Between motor and wheels, a pipe crawler passes its torque along a row of gears, and this is the one that only hands it on. It must mesh at module 2 and 20° with a 36-tooth gear at 71 mm or a 17-tooth pinion at 52 mm, and with its own kind at 70 mm, over a face from 1 to 11 mm outside the hull's flank. It turns on a 12 × 28 × 8 mm ball bearing that sits from 3 to 11 mm on a fixed pin, with a 15.5 mm shoulder toward the hull, in a greased room 80 mm high and 14 mm deep; with one wheel jammed its teeth carry 1.6 kN, in both directions, and the yearly need is 1,200.

The centre distances leave no choice but 35 teeth, which gives a tip diameter of 74 mm and 3 mm to spare at the room's edges.

An idler's tooth is bent one way by its driver and the other way by the gear it drives, so I want a tough steel. In 42CrMo4, bought quenched and tempered, 1,600 N on a 10 mm face gives 1,600 / (10 × 2 × 0.37) = 216 MPa. The bar is turned and hobbed in that state, so no hardening distorts it afterwards. In grease it needs no coating.

The bearing's outer ring turns with the gear and would creep in a loose seat, so its bore is 27.99 mm, for a press fit. The seat is 8 mm deep from the outer face. The last 2 mm toward the hull narrow to 24 mm: this lip stops the ring and still clears the pin's shoulder.

The part in build123d (millimetres):

```python
"""Idler gear. Its axis is z, which points away from the hull; the hull's flank lies at z = 75."""

from math import acos, cos, degrees, pi, radians, sin, tan
from build123d import *

SEAT = 0.01
LEAD_IN = 0.5
SIDE_MODULE = 2
IDLER_TEETH = 35
SIDE_GEAR_X = (76, 86)
BACKLASH = 0.06  # modules, off each tooth
CUT = Mode.SUBTRACT
PLANES = {"X": Plane.YZ, "Y": Plane.XZ, "Z": Plane.XY}
WAYS = {"X": Vector(1, 0, 0), "Y": Vector(0, 1, 0), "Z": Vector(0, 0, 1)}


def polar(r, angle, centre=(0, 0)):
    return centre[0] + r * cos(radians(angle)), centre[1] + r * sin(radians(angle))


def both(size):
    return -size, size


def on(way, level, spot=(0, 0), spin=0):
    """A place whose z points along way ("+X", "-Y", ...), at that level of the axis and at spot across it."""
    plane, axis = PLANES[way[1]], WAYS[way[1]]
    origin = plane.from_local_coords(spot) + axis * level
    return Plane(origin, plane.x_dir, axis if way[0] == "+" else -axis).location * Rot(0, 0, spin)


def discs(d, spots=((0, 0),)):
    with BuildSketch() as sketch:
        with Locations(*spots):
            Circle(d / 2)
    return sketch.sketch


def flank(module, teeth, r):
    """Half the angle, in degrees, that a 20 degree involute tooth covers at radius r."""
    pitch_r, pressure = module * teeth / 2, radians(20)
    roll = acos(min(pitch_r * cos(pressure) / r, 1))
    return degrees((pi / 2 - BACKLASH) / teeth + tan(pressure) - pressure - tan(roll) + roll)


def gear_outline(module, teeth):
    tip, root = module * (teeth / 2 + 1), module * (teeth / 2 - 1.25)
    start = max(module * teeth / 2 * cos(radians(20)), root)
    foot, edges = flank(module, teeth, start), []
    for k in range(teeth):
        at = 360 * k / teeth
        for side in both(1):
            edges.append(Edge.make_three_point_arc(*[polar(r, at + side * flank(module, teeth, r)) for r in (start, (start + tip) / 2, tip)]))
            if start > root:
                edges.append(Edge.make_line(polar(root, at + side * foot), polar(start, at + side * foot)))
        edges.append(Edge.make_three_point_arc(*[polar(tip, at + side * flank(module, teeth, tip)) for side in (-1, 0, 1)]))
        edges.append(Edge.make_line(polar(root, at + foot), polar(root, at + 360 / teeth - foot)))
    return Face(Wire(edges))


def pad(axis, span, sketch, mode=Mode.ADD):
    """Extrudes a sketch over a span of the axis. The sketch lies in y, z for X; in x, z for Y; in x, y for Z."""
    place = Pos(WAYS[axis] * min(span)) * PLANES[axis].location
    extrude(sketch.moved(place), abs(span[1] - span[0]), dir=WAYS[axis], mode=mode)


def pocket(axis, span, sketch):
    pad(axis, span, sketch, CUT)


def holes(axis, span, d, spots=((0, 0),)):
    pocket(axis, span, discs(d, spots))


def seats(axis, span, d, spots=((0, 0),), edge=LEAD_IN, angle=45):
    """Bores with a lead-in at the span's first end: 45 degrees for bearings and pins, 30 for rubber."""
    holes(axis, span, d, spots)
    with Locations(*[on(("+" if span[0] > span[1] else "-") + axis, span[0], spot) for spot in spots]):
        Cone(d / 2, d / 2 + edge, edge / tan(radians(angle)), align=(Align.CENTER, Align.CENTER, Align.MAX), mode=CUT)


def toothed(module, teeth, span):
    pad("Z", span, gear_outline(module, teeth))


with BuildPart() as gear:
    toothed(SIDE_MODULE, IDLER_TEETH, SIDE_GEAR_X)
    holes("Z", SIDE_GEAR_X, 24)
    seats("Z", (SIDE_GEAR_X[1], SIDE_GEAR_X[1] - 8), 28 - SEAT)  # N7 for a 6001, whose outer ring turns

result = gear.part
```
